Behind each of the robot's two bumpers we need one bracket that joins several things; 120 a year. x is across, y outward from the cross member's centre line, z up from its top.

- Cross member: 20 wide, with an M5 nut slot along its top. Posts stand on it from x 62 to 82 on both sides.
- End cover: its inner face lies at y 39 at z −12, leaning inward by 4° toward the top. It is screwed on from outside with M4 at x ±90, z −12.
- Two bumper springs: axes at x ±107, z −47, seats at y 57. Each pushes back with up to 14 N and is centred on a sleeve held by an M5 screw.
- Switch bracket: hangs at z −30 by M4 screws at x 13 and 25, y 53, adjustable by 3 mm along y. It reaches 6 mm outward of its screws and down to z −56.
- Bumper bar: top at z −34.5; its back moves in to y 59.5.

Rain and dust.

All these faces can come from one sheet, bent like a step. 2 mm of 5052-H32 is enough, because the springs are the only steady load: 14 N, 17 mm below the bend of an 18 mm wide tab, gives about 20 MPa.

A tongue lies on the cross member with two 5.5 mm holes. It is 110 wide, so it passes between the posts with 7 mm on each side. From there the sheet drops at the cover's own 4°, so the cover lies flat on it. Pressed-in M4 nuts take its screws, since nobody can reach behind.

Below, a shelf 270 wide runs outward, 4.5 mm above the bumper bar. Two tabs are cut free and bent down from it as spring seats, which end 2.5 mm short of the bar at full stroke. Two slots, 3 mm between centres, adjust the switch. As drawn this does not work yet: with the screws at the slots' outer end, the bracket's edge, 6 mm beyond them, stands at y 60.5, and the bar hits it 1 mm before full stroke. The slots still stay at y 53, because 2 mm further in the switch would trip 2 mm later, and the hoop above the bar draws it in by only 3.8 mm when it tips. Instead, the bracket's designer is asked to take 2 mm off its outer edge, which must be done before the parts are made, so that it reaches 4 mm outward of its screws; it then stands at y 53 + 1.5 + 4 = 58.5 at most, 1 mm clear of the bar.

Laser and brake need no tooling of their own at this number, and anodising protects the sheet.

The model, in CadQuery:

```python
"""Bumper ledge. The cross member's centre line lies at y 295 here, and its top at z 135."""

import math
import cadquery as cq

CLEAR = {3: 3.4, 4: 4.5, 5: 5.5, 6: 6.6}  # clearance holes, medium series
CLINCH_HOLE = {3: 4.2, 4: 5.4, 5: 6.4}  # holes for self-clinching standoffs and nuts
HEM = 110
LEAN = 4
COVER_END = 337
COVER_T = 2
COVER_SCREW_X, COVER_SCREW_Z = 90, 123
PROFILE = 20
FRAME_Y = 295
FRAME_LOW = 95
CROSS_TOP, FRAME_FACE = FRAME_LOW + 2 * PROFILE, FRAME_Y - PROFILE / 2
TRAY_BOLT_X = 35
BUMPER_Z = 88
LEDGE_W, LEDGE_T, LEDGE_Z, LEDGE_FRONT, LEDGE_TONGUE_W = 270, 2, 107, 368, 110
SPRING_X = 107
SPRING_TAB_Y = 352
SPRING_TAB_W = 18
SPRING_TAB_END = 79
SWITCH_SCREWS = [(13, 348), (25, 348)]
SWITCH_SLOT = 3
Z = cq.Vector(0, 0, 1)
SLOPE, SECANT = math.tan(math.radians(LEAN)), 1 / math.cos(math.radians(LEAN))


def outline(corners):
    """A polygon from corners (x, y, radius)."""
    points = [(x, y) for x, y, _ in corners]
    sketch = cq.Sketch().polygon(points + points[:1])
    for x, y, radius in corners:
        if radius:
            sketch = sketch.vertices(cq.selectors.NearestToPointSelector((x, y, 0))).fillet(radius).reset()
    return sketch


def strip(points, t, r):
    """The section of a bent sheet: points are the corners of one face, and the metal lies to their left."""
    points = [cq.Vector(y, z, 0) for y, z in points]
    ways = [(b - a).normalized() for a, b in zip(points, points[1:])]
    near, far = [], []
    for point, before, after in zip(points, ways[:1] + ways, ways + ways[-1:]):
        turn = before.cross(after).z
        other = point + Z.cross(before + after) * (t / (1 + before.dot(after)))
        radii = (0, 0) if abs(turn) < 1e-6 else (r + t, r) if turn > 0 else (r, r + t)
        near.append((point.x, point.y, radii[0]))
        far.append((other.x, other.y, radii[1]))
    return outline(near + far[::-1])


def cover_y(z):
    """The outer face of the centre cover's end at a height."""
    return COVER_END - (z - HEM) * SLOPE


def riser(z):
    """The back face of the ledge's riser at a height."""
    return cover_y(z) - (COVER_T + LEDGE_T) * SECANT


low, relief = LEDGE_Z - LEDGE_T, SPRING_TAB_Y - 3 * LEDGE_T
section = strip(
    [(FRAME_FACE + 2, CROSS_TOP), (riser(CROSS_TOP), CROSS_TOP), (riser(low), low), (LEDGE_FRONT, low)],
    LEDGE_T,
    LEDGE_T,
)
ledge = cq.Workplane("YZ").placeSketch(section).extrude(LEDGE_W / 2, both=True)

# the tongue passes between the posts
ledge = ledge.cut(
    cq.Workplane("XY", origin=(0, 0, CROSS_TOP - 2 * LEDGE_T))
    .pushPoints([(s * (LEDGE_TONGUE_W + LEDGE_W) / 2, FRAME_Y) for s in (1, -1)])
    .rect(LEDGE_W, LEDGE_W)
    .extrude(PROFILE)
)

ledge = ledge.cut(
    cq.Workplane("XY", origin=(0, 0, low))
    .pushPoints([(s * SPRING_X, relief + PROFILE) for s in (1, -1)])
    .rect(SPRING_TAB_W + 2 * LEDGE_T, 2 * PROFILE)
    .extrude(LEDGE_T)
)
tab = strip([(SPRING_TAB_Y, SPRING_TAB_END), (SPRING_TAB_Y, LEDGE_Z), (relief, LEDGE_Z)], LEDGE_T, LEDGE_T)
for s in (1, -1):
    ledge = ledge.union(
        cq.Workplane("YZ", origin=(s * SPRING_X, 0, 0)).placeSketch(tab).extrude(SPRING_TAB_W / 2, both=True)
    )

ledge = ledge.cut(
    cq.Workplane("XZ", origin=(0, SPRING_TAB_Y, 0))
    .pushPoints([(s * SPRING_X, BUMPER_Z) for s in (1, -1)])
    .circle(CLEAR[5] / 2)
    .extrude(LEDGE_T)
)
ledge = ledge.cut(
    cq.Workplane("XY", origin=(0, 0, CROSS_TOP))
    .pushPoints([(s * TRAY_BOLT_X, FRAME_Y) for s in (1, -1)])
    .circle(CLEAR[5] / 2)
    .extrude(LEDGE_T)
)

# the slots set the switching point
ledge = ledge.cut(
    cq.Workplane("XY", origin=(0, 0, low))
    .pushPoints(SWITCH_SCREWS)
    .slot2D(SWITCH_SLOT + CLEAR[4], CLEAR[4], 90)
    .extrude(LEDGE_T)
)

cover_face = cq.Plane(origin=(0, cover_y(COVER_SCREW_Z), COVER_SCREW_Z), xDir=(1, 0, 0), normal=(0, 1, SLOPE))
ledge = ledge.cut(
    cq.Workplane(cover_face)
    .workplane(offset=-COVER_T)
    .pushPoints([(s * COVER_SCREW_X, 0) for s in (1, -1)])
    .circle(CLINCH_HOLE[4] / 2)
    .extrude(-LEDGE_T)
)

result = ledge
```
